- Closes the underside of a small aircraft servo and supports what lies inside. Datum: the seam plane at the case's middle, depths downward, +x toward the lead.
- Above it: a case of 23.6 x 11.5 mm with 0.5 mm corner chamfers.
- Motor at x = -5.8: 10 mm round with flats 8 mm apart across x, ending at depth 4.7, with a 4 mm end boss to 5.4 and solder tags at y = ±3.2 to 6.2. It is glued above, but must be caught if it drops.
- Circuit board, x = -1.2 to 10.8 and 9.4 mm wide, notched at the corners to 5.6 mm beyond x = 8.9, underside at depth 4.0. Ribs from above hold it down and fit a 22.0 x 9.9 mm inside.
- Lead: three 1 mm cores side by side, centred at depth 4.5, leaving through the +x end. A tongue from above squeezes them to 0.8 mm.
- Four 1.2 mm screws on a 21.0 x 8.8 mm grid come from below, with heads 2.2 mm across and 0.8 mm high.
- Depth available: 8.5 mm.
- Dry use, dropped in shipping; 100,000 a year.

The cover is a shallow box with many small supports, so it is moulded in PA6-GF30, stiff enough with 0.8 mm walls and a 0.9 mm floor. It is 7.7 mm deep.

Ledges 2.8 mm high rise from the floor to carry the board at depth 4.0. A short rib ends 0.2 mm under the motor's boss: it doesn't press on the motor, but stops it if the glue fails. The walls are eased to 10.2 mm around the can, which still clears it after 0.6 degrees of draft.

The lead's slot is 3.8 mm wide at the seam and about 3.3 mm at the cores. Its sides lean 3 degrees because the two halves of the mould shut against each other there, and upright faces would scuff.

The screws pass through 2.8 mm corner columns with 1.4 mm holes. Notches 0.3 mm deep take part of each head, so the heads stand 0.5 mm proud.

CAD program (build123d, mm):

```python
"""Bottom cover. Lies rim down: z runs from the seam to the underside."""

from collections import namedtuple
from build123d import *

CASE_L, CASE_W, CORNER = 23.6, 11.5, 0.5
WALL, ROOM_R = 0.8, 0.4
DRAFT = 0.6
EDGE_R = 0.3
ROOT_R = 0.25
FOOT = 0.5
COVER_H = 7.7
MIDDLE_H = 8.2
SEAM_Z = FOOT + COVER_H
DECK_Z = SEAM_Z + MIDDLE_H
ROOM_L, ROOM_W = CASE_L - 2 * WALL, CASE_W - 2 * WALL
LOOSE = 0.2
OUTPUT_X = CASE_L / 2 - CASE_W / 2
Stage = namedtuple("Stage", "module angle shift pinion wheel pinion_d wheel_z face")
FIRST = Stage(0.3, 20, 0.5, 7, 32, 2.9, 0.2, 0.6)
LAST = Stage(0.4, 25, 0.4, 7, 23, 3.79, 3.95, 2.8)  # two gear stages in the case above; here their modules and teeth only place the motor
PIN_X = OUTPUT_X - LAST.module * (LAST.pinion + LAST.wheel) / 2
MOTOR_X = PIN_X - FIRST.module * (FIRST.pinion + FIRST.wheel) / 2
SCREW_HEAD_H = 0.8
SCREW_DX, SCREW_DY = 21.0, 8.8
SCREW_HOLE, COLUMN_D = 1.4, 2.8
HEAD_NOTCH = 2.5
DECK_T, FLOOR_T = 0.9, 0.9
RIB_T, RIB_ROOT = 1.1, WALL / 2  # each rib runs this far into its wall
CAP_ROOM_D = 10.2
BOARD_RIBS, BOARD_RIB_Y = ((1.6, RIB_T), (8.75, 1.5)), 3.9  # place and width; the second pair also runs into the screw columns
LEAD_D, LEAD_SLOT, LEAD_PINCH = 1.0, 3.8, 0.8
SLOT_LEAN = 3  # the slot narrows from the seam to the lead, as the halves of the cover's mould shut on each other there
MOTOR_L = 12.0
MOTOR_BOSS_D = 4.0
MOTOR_BOSS_H = 0.7
MOTOR_Z = DECK_Z - DECK_T
BOARD_Z = 4.2
LEAD_Z = BOARD_Z - LEAD_D / 2
UP = (Align.CENTER, Align.CENTER, Align.MIN)


def level(z):
    return Plane.XY.offset(z)


def under(z):
    """The plane at z, facing down."""
    return Plane((0, 0, z), x_dir=(1, 0, 0), z_dir=(0, 0, -1))


def case_outline(length=CASE_L, corner=CORNER):
    with BuildSketch(mode=Mode.PRIVATE) as outline:
        Rectangle(length, CASE_W)
        chamfer(outline.vertices(), corner)
    return outline.sketch


def room(depth, column_d, rounds, edge_r=0, play=0):
    """The inside of a case tier: screw columns in the corners, and walls and columns eased for what is round."""
    with BuildPart(mode=Mode.PRIVATE) as inside:
        with BuildSketch() as plan:
            Rectangle(ROOM_L - 2 * play, ROOM_W - 2 * play)
            with GridLocations(SCREW_DX, SCREW_DY, 2, 2):
                Circle(column_d / 2 + play, mode=Mode.SUBTRACT)
            for x, d in rounds:
                with Locations((x, 0)):
                    Circle(d / 2)
            if edge_r:
                fillet(plan.vertices(), ROOM_R)
        extrude(amount=depth)
        draft(inside.faces().filter_by(Axis.Z, reverse=True), Plane.XY, DRAFT)
        if edge_r:
            fillet(top_edges(inside), edge_r)
    return inside.part


def board_ribs():
    with BuildSketch(mode=Mode.PRIVATE) as ribs:
        length = ROOM_W / 2 + RIB_ROOT - BOARD_RIB_Y
        for x, width in BOARD_RIBS:
            with Locations((x, 0)), GridLocations(0, 2 * BOARD_RIB_Y + length, 1, 2):
                Rectangle(width, length)
    return ribs.sketch


def lead_slot(play=0.0):
    """The way for the lead through the cover's end wall, standing on the seam."""
    with BuildPart(mode=Mode.PRIVATE) as slot:
        with BuildSketch():
            with Locations((CASE_L / 2 - WALL / 2, 0)):
                Rectangle(3 * WALL, LEAD_SLOT - 2 * play)
        extrude(amount=SEAM_Z - LEAD_Z + LEAD_PINCH / 2, taper=SLOT_LEAN)
    return slot.part


def top_edges(part):
    return part.faces().sort_by(Axis.Z)[-1].outer_wire().edges()


floor = COVER_H - FLOOR_T
with BuildPart() as cover:
    extrude(case_outline(), COVER_H, taper=DRAFT)
    fillet(top_edges(cover), EDGE_R)
    add(room(floor, COLUMN_D, [(MOTOR_X, CAP_ROOM_D)], ROOT_R), mode=Mode.SUBTRACT)
    # Ledges under the board, and a rib under the motor
    extrude(under(floor) * board_ribs(), BOARD_Z - FOOT - FLOOR_T, taper=DRAFT)
    with BuildSketch(under(floor)):
        with Locations((MOTOR_X, 0)):
            Rectangle(MOTOR_BOSS_D, RIB_T)
    extrude(amount=MOTOR_Z - MOTOR_L - MOTOR_BOSS_H - LOOSE - FOOT - FLOOR_T, taper=DRAFT)
    # Slot for the lead
    add(lead_slot(), mode=Mode.SUBTRACT)
    # Corner notches take the screw heads
    with BuildSketch(level(COVER_H)):
        with GridLocations(SCREW_DX + HEAD_NOTCH, SCREW_DY + HEAD_NOTCH, 2, 2):
            RectangleRounded(2 * HEAD_NOTCH, 2 * HEAD_NOTCH, HEAD_NOTCH / 2)
    extrude(amount=FOOT - SCREW_HEAD_H, mode=Mode.SUBTRACT)
    with GridLocations(SCREW_DX, SCREW_DY, 2, 2):
        Cylinder(SCREW_HOLE / 2, COVER_H, align=UP, mode=Mode.SUBTRACT)

result = cover.part
```
